Halfway up the glazed right side of a cabinet, a crossbar separates two 3 mm panes and carries the front pin of a shelf, loaded with up to 90 N. Its neighbours are two 15 mm thick stiles, 246 mm apart at their outer lips, which are 6 mm thick; behind the lips run rebates 7 mm deep, open to the inside. With the front stile's inner edge and the bar's mid-height as datum, the pin is centred 17 mm back and 7.5 mm down, is 5 mm across and goes 6.5 mm into the inner face. The panes above and below lie in the plane just behind the lips, need 1 mm of room at each edge and are held from inside by soft strips with a barbed tongue 3.5 mm long, for a 2 mm slot. Yearly need: 5,000.

Two panes meet at this bar, so both long edges get the same routed section: a rebate 7 mm wide behind a 6 mm lip, and a slot 2 mm wide and 4 deep for the strip. At 50 mm wide, the MDF still has 28 mm of solid core between the slots.

The lip is cut back 7 mm at each end. The face is then 246 mm long and fits between the stiles, while the inner part runs to 260 mm and fills their rebates.

Two 6 mm dowels at each end, 16 mm apart, keep the bar from twisting under the pin. Their holes are 16 mm deep and end 5.5 mm before the pin hole. That hole is 8.5 mm deep, so 6.5 mm of board remains and nothing shows outside. Because it lies below the middle, the bar is handed.

The part in OpenSCAD (millimetres):

```openscad
/*
Right middle rail.

x runs forward from the bar's mid-length, y up from its lower edge, z inward from its outer face.
*/

$fn = 96;

DEPTH = 356;
BOARD = 15;
EASE = 0.6;  // broken edges
SETBACK = 50;  // divider and shelves stand behind both doors
NOTCH_DEEP = 2.5;
STILE = 55;
MIDDLE_RAIL = 50;
SIDE_LIP = 6;
REBATE = 7;  // for the glass, on the inner face of every frame
GLASS = 3;
SLOT_W = 2;  // takes the glazing strip's tongue
SLOT_DEEP = 4;
DOWEL_D = 6;
DOWEL_L = 30;
MIDDLE_DOWELS = [-8, 8];
PIN_D = 5;
PIN_IN = 6.5;
PIN_INSET = 22;
SPARE = 1;  // a blind hole is this much deeper than what goes in
PIN_Y = SETBACK + PIN_INSET;
SIDE_RAIL_L = DEPTH - 2 * STILE + 2 * REBATE;
PIN_DROP = (BOARD + PIN_D) / 2 - NOTCH_DEEP;  // below the shelf's middle
LEFT = -1;
RIGHT = 1;
BOTH = [LEFT, RIGHT];
HALF_DOWEL = DOWEL_L / 2 + SPARE;
eps = 0.01;

hand = RIGHT;

// Rebated for the glass and slotted for its strip, along both edges
near = REBATE;
far = MIDDLE_RAIL - REBATE;
slot_bottom = SIDE_LIP + GLASS;
slot_top = slot_bottom + SLOT_W;

module rail() {
    rotate([90, 0, 90])
        linear_extrude(height = SIDE_RAIL_L, center = true)
            polygon([
                [EASE, 0],
                [MIDDLE_RAIL - EASE, 0],
                [MIDDLE_RAIL, EASE],
                [MIDDLE_RAIL, SIDE_LIP],
                [far, SIDE_LIP],
                [far, slot_bottom],
                [far - SLOT_DEEP, slot_bottom],
                [far - SLOT_DEEP, slot_top],
                [far, slot_top],
                [far, BOARD],
                [near, BOARD],
                [near, slot_top],
                [near + SLOT_DEEP, slot_top],
                [near + SLOT_DEEP, slot_bottom],
                [near, slot_bottom],
                [near, SIDE_LIP],
                [0, SIDE_LIP],
                [0, EASE],
            ]);
}

// A rail's coped ends fill the stiles' rebates.
module cope(s) {
    end = SIDE_RAIL_L / 2;
    shoulder = end - REBATE;
    translate([0, MIDDLE_RAIL + eps, 0])
        rotate([90, 0, 0])
            linear_extrude(height = MIDDLE_RAIL + 2 * eps)
                polygon([
                    [s * (shoulder - EASE - eps), -eps],
                    [s * (end + eps), -eps],
                    [s * (end + eps), SIDE_LIP],
                    [s * shoulder, SIDE_LIP],
                    [s * shoulder, EASE],
                ]);
}

difference() {
    rail();

    for (s = BOTH) {
        cope(s);

        // Dowel holes in both ends
        for (v = MIDDLE_DOWELS)
            translate([s * (SIDE_RAIL_L / 2 - HALF_DOWEL), MIDDLE_RAIL / 2 + v, BOARD / 2])
                rotate([0, s * 90, 0])
                    cylinder(d = DOWEL_D, h = HALF_DOWEL + eps);
    }

    // Shelf pin hole in the inner face
    translate([
        hand * (DEPTH / 2 - PIN_Y),
        MIDDLE_RAIL / 2 - PIN_DROP,
        BOARD - (PIN_IN + 2 * SPARE)
    ])
        cylinder(d = PIN_D, h = PIN_IN + 2 * SPARE + eps);
}
```
